- A buoyant, smooth cover over a thruster's mounting plate on an underwater vehicle. It should lift at least 0.8 kg in water.
- Datum: middle of the hull; x to the bow, y outboard, z up from the hull's axis.
- Mounting plate: top face at z = −1. M4 screws come up through it at (327, 126), (382, 128) and (366, 160), standing 7 mm proud. The heads of the thruster's four M3 screws stand 1.7 mm proud of the plate, within 17 mm of (317, 170).
- Hull side: y = 92. The mounting plate is bent up against it to z = 54, from x = 272 to 393, and its screw heads there reach y = 100. A carrying handle's underside passes z = 76 at y = 105 and rises outboard at 45°, as far forward as x = 295.
- A lift thruster draws water from above: centre (191, 176), 98 mm across, rim at z = −34.
- Its neighbour's 6 mm lead rises from (236, 157, −13) to (219, 136, 28).
- Stay within y = 240 and x = 450.
- Pool water to 10 m, sun, knocks. Two a year.

The shape curves both ways and only two are needed, so I print a skin of about 2 mm in PA12, paint it and fill it with closed-cell foam. On the sloping outboard shoulder the skin thins to about 1.5 mm, because the inner section is the outer one scaled down; that still prints. The foam backs the thin skin against pressure. About 1.15 litres of it at 100 kg/m³ lifts 1.0 kg; the nylon is nearly weightless in water.

The body runs from x = 210 to 435.5 and is widest at y = 226.5. Its top rises to about z = 76, under the handle. Toward the lift thruster its inner side swings outboard, which leaves room for the lead. The last 30 mm overhang the thruster's rim, about 37 mm above it, and take a little of its inflow.

Three bosses, 13 mm across, stand on the mounting plate and take M4 inserts from below. They hold the skin 4 mm clear of the plate. Two 12 mm holes underneath let the powder out and the foam in.

The model, in build123d:

```python
"""Port fairing."""

import functools
import math
from build123d import *

LENGTH = 871
THRUSTER_Z = -56
PAD_Y = 50
SHEET = 5
WING_Z = THRUSTER_Z + PAD_Y
FAIRING = [(210, 182, 221, 8, 38), (222, 164, 226, 4, 52), (240, 140, 226.5, 3, 66), (262, 116, 226.5, 3, 74), (290, 104, 226.5, 3, 76), (325, 103, 226.5, 3, 76),
           (360, 104, 217, 3, 74), (390, 104, 200, 3, 71), (411, 105, 183, 5, 68), (425, 109, 167, 11, 63), (432.5, 116, 152, 21, 55), (LENGTH / 2, 128, 138, 33, 43)]
FAIRING_SECTION = [(0, 0.5), (0.02, 0.84), (0.16, 1), (0.46, 0.96), (0.77, 0.79), (0.95, 0.55), (1, 0.32), (0.93, 0.1), (0.72, 0.01), (0.42, 0), (0.14, 0.02), (0.02, 0.18)]
FAIRING_WALL, FAIRING_BOSS_D, FAIRING_BOSS_H = 2, 13, 16
FAIRING_BOLTS, POUR_HOLES, POUR_D = [(327, 126), (382, 128), (366, 160)], [(270, 175), (350, 140)], 12


def on(place, points, z=0.0):
    return [place * Pos(x, y, z) for x, y in points]


def under(place, points, z=0.0):
    return [place * Pos(x, y, z) * Rot(180, 0, 0) for x, y in points]


HERE = Location()
BASE, HANGING = (Align.CENTER, Align.CENTER, Align.MIN), (Align.CENTER, Align.CENTER, Align.MAX)


def drilled(places, d, depth):
    with Locations(*places):
        Cylinder(d / 2, depth, align=HANGING, mode=Mode.SUBTRACT)


@functools.cache
def fairing_body(wall=0):
    """The outer body, or the room inside a wall."""
    rows = FAIRING[:-1] if wall else FAIRING
    with BuildPart() as body:
        for k, (x, y0, y1, z0, z1) in enumerate(rows):
            before, after = FAIRING[max(k - 1, 0)], FAIRING[min(k + 1, len(FAIRING) - 1)]
            inset = [wall * min(math.hypot(1, (after[i] - before[i]) / (after[0] - before[0])), 3) for i in range(1, 5)]
            y0, y1, z0, z1 = y0 + inset[0], y1 - inset[1], z0 + inset[2], z1 - inset[3]
            with BuildSketch(Plane.YZ.offset(x + 2 * wall * (k == 0))):
                with BuildLine():
                    Spline(*((y0 + u * (y1 - y0), z0 + v * (z1 - z0)) for u, v in FAIRING_SECTION), periodic=True)
                make_face()
        loft()
    return body.part


def fairing_bosses(mode):
    with Locations(*on(HERE, FAIRING_BOLTS, WING_Z + SHEET)):
        Cylinder(FAIRING_BOSS_D / 2, FAIRING_BOSS_H, align=BASE, mode=mode)


@functools.cache
def make_port_fairing():
    with BuildPart() as skin:
        add(fairing_body())
        add(fairing_body(FAIRING_WALL), mode=Mode.SUBTRACT)
        fairing_bosses(Mode.ADD)
        drilled(under(HERE, FAIRING_BOLTS, WING_Z + SHEET), 5, 9)  # M4 inserts
        drilled(under(HERE, POUR_HOLES, WING_Z + SHEET), POUR_D, FAIRING_BOSS_H)
    return skin.part


result = make_port_fairing()
```
